- Lines the bearing seat in a servo motor's cast aluminium front bracket, so that the bearing's outer ring can't fret the aluminium.
- Bracket: bore 88 mm, 18.8 mm deep from its open end to the shoulder.
- Bearing: outside 85 mm, 19 mm wide, against the same shoulder. A retainer clamps its free end, and nothing else may touch that retainer before the bearing does.
- The bearing must sit true to the bracket's pilot, with next to no play.
- Load: 3.1 kN radial.
- Bracket between 20 and about 100 °C; the liner must stay tight.
- 20,000 a year.

What decides this ring is the heat. Aluminium outgrows steel by 88 × 10.3×10⁻⁶ × 80 = 0.07 mm between 20 and 100 °C. I therefore turn the outside to 88.1 mm, and about 0.03 mm of the press fit is left when hot.

C45 is hard enough against the bearing's outer ring and turns easily. The finished wall is 1.55 mm.

Pressing such a thin ring in changes its bore, so the bore is finished afterwards, with the bracket held true to its pilot. It ends at 85.005 mm, a J6 fit on the bearing.

The length is 18.5 mm. Liner and bearing start at the same shoulder, so the liner ends 0.5 mm below the bearing's free face and the retainer bears on the bearing. Both ends have 0.4 mm chamfers, which help it into the bracket and the bearing into it.

CAD program (OpenSCAD, mm):

```openscad
// Front liner.

$fn = 360;

FRONT_BEARING = [45, 85, 19];
FRONT_SEAT_D = 88;
FRONT_PRESS = 0.1;
FRONT_PLAY = 0.005;
FRONT_LINER_L = 18.5;

// The section of a ring with broken edges.
module sleeve(bore, outside, length, edge) {
    a = bore / 2;
    b = outside / 2;
    polygon([
        [a + edge, 0], [b - edge, 0],
        [b, edge], [b, length - edge],
        [b - edge, length], [a + edge, length],
        [a, length - edge], [a, edge]
    ]);
}

bore = FRONT_BEARING[1] + FRONT_PLAY;
seat = FRONT_SEAT_D + FRONT_PRESS;
length = FRONT_LINER_L;

rotate_extrude()
    sleeve(bore, seat, length, 0.4);
```
